When a drone's rescue parachute opens, its whole pull arrives at this part. Origin on the floor's top face at the pod's centre, y rearward, z up.

- Two M4 tie rods come up through the floor at x ±22.6, y 54.5, with lock nuts on top.
- Rubber edging round a hole in the floor reaches out to y 45.
- The bridle leaves the pod through a hole at y 190, z 103.5.
- It is attached by a soft shackle of 4 mm braided cord, which must not chafe.
- Opening shock: 1.3 kN (13 kg at 10 g).
- The pull should not tip the part on its rods.
- 40 a year.

A flat plate with an upright eye would put the pull well off the rods. Here the eye's tab rises at 55 degrees, so the line from the eye's outer rim, where the shackle bears, to the pod's hole passes within about 6 mm of the rods at floor level. They take pull and shear, and a good deal of prising: the foot bears on the floor only 4.5 mm behind them, which adds 1,300 × 6 / 4.5 = 1,700 N to the pull's upward 750 N. That is 1.2 kN a rod, or with the shear about 175 MPa in an M4 thread; even soft stainless rod (A2-50) yields only at 210, so the nuts hold the foot down.

It is 3 mm 5052-H32, an alloy that bends without cracking, cut by laser and bent once at 4 mm inside radius. At the bend the pull acts about 8 mm off the plate's middle: 1,300 × 8 / 90 = 116 MPa, plus 7 of direct pull, against a yield near 190. The full 60 mm width runs through the bend for that reason.

The foot starts at y 46 to clear the edging. That leaves the rod holes only about 2 mm from the bend, where they would distort, so they are drilled in a jig afterwards. The eye is 13 mm, to take a nylon bush that protects the cord. Tumbling rounds the edges.

CAD program (OpenSCAD, mm):

```openscad
// Bridle anchor. Takes the parachute's opening shock; the bridle's line runs through it close to the centre of mass.
//
// Here z = 0 lies 385.5 below the floor's top face (DECK); x and y are the brief's.

$fn = 96;
eps = 0.01;

CLEAR_4 = 4.5;  // clearance hole
WIRE_D = 13;
HUB_SCREW_R = 59;
FLOOR_Z = 384;
FLOOR_T = 1.5;
DECK = FLOOR_Z + FLOOR_T;
ANCHOR_W = 60;
ANCHOR_T = 3;
ANCHOR_Y = [46, 59];
ANCHOR_BEND = 55;
ANCHOR_BEND_R = 4;
ANCHOR_REACH = 18;
ANCHOR_EYE_R = 12;
FOOT_FILLET = 4;
TAB_FILLET = 8;

TIE_RODS = [67.5, 112.5];  // they bolt the parachute's anchor through floor and neck to the upper hub
ANCHOR_AXIS = [0, ANCHOR_Y[1], DECK + ANCHOR_T + ANCHOR_BEND_R];

// The anchor's foot, which ends at the bend on y = 0.
module anchor_foot() {
    length = ANCHOR_Y[1] - ANCHOR_Y[0];
    hull() {
        translate([-ANCHOR_W / 2, -eps]) square([ANCHOR_W, 2 * eps]);
        for (side = [-1, 1])
            translate([side * (ANCHOR_W / 2 - FOOT_FILLET), FOOT_FILLET - length])
                circle(FOOT_FILLET);
    }
}

// The anchor's eye, which starts at the bend on y = 0.
module anchor_tab() {
    shoulder = ANCHOR_REACH / 2;
    top = ANCHOR_REACH + ANCHOR_EYE_R;
    top_w = ANCHOR_W - 2 * (top - shoulder);  // the flanks lean in at 45 degrees
    setback = TAB_FILLET * tan(22.5);
    difference() {
        intersection() {
            hull() {
                translate([-ANCHOR_W / 2, -eps]) square([ANCHOR_W, 2 * eps]);
                for (side = [-1, 1]) {
                    translate([side * (ANCHOR_W / 2 - TAB_FILLET), shoulder - setback])
                        circle(TAB_FILLET);
                    translate([side * (top_w / 2 - setback), top - TAB_FILLET])
                        circle(TAB_FILLET);
                }
            }
            // the shoulders' circles reach below the bend line
            translate([-ANCHOR_W / 2 - 1, -eps]) square([ANCHOR_W + 2, top + 1]);
        }
        translate([0, ANCHOR_REACH]) circle(d = WIRE_D);
    }
}

module anchor_bend() {
    rotate([90, 0, 90])
        rotate(-90)
            rotate_extrude(angle = ANCHOR_BEND)
                translate([ANCHOR_BEND_R, -ANCHOR_W / 2])
                    square([ANCHOR_T, ANCHOR_W]);
}

difference() {
    union() {
        translate([0, ANCHOR_Y[1], DECK])
            linear_extrude(ANCHOR_T) anchor_foot();
        translate(ANCHOR_AXIS) {
            anchor_bend();
            rotate([ANCHOR_BEND, 0, 0])
                translate([0, 0, -ANCHOR_T - ANCHOR_BEND_R])
                    linear_extrude(ANCHOR_T) anchor_tab();
        }
    }
    for (a = TIE_RODS)
        translate([HUB_SCREW_R * cos(a), HUB_SCREW_R * sin(a), DECK - eps])
            cylinder(d = CLEAR_4, h = ANCHOR_T + 2 * eps);
}
```
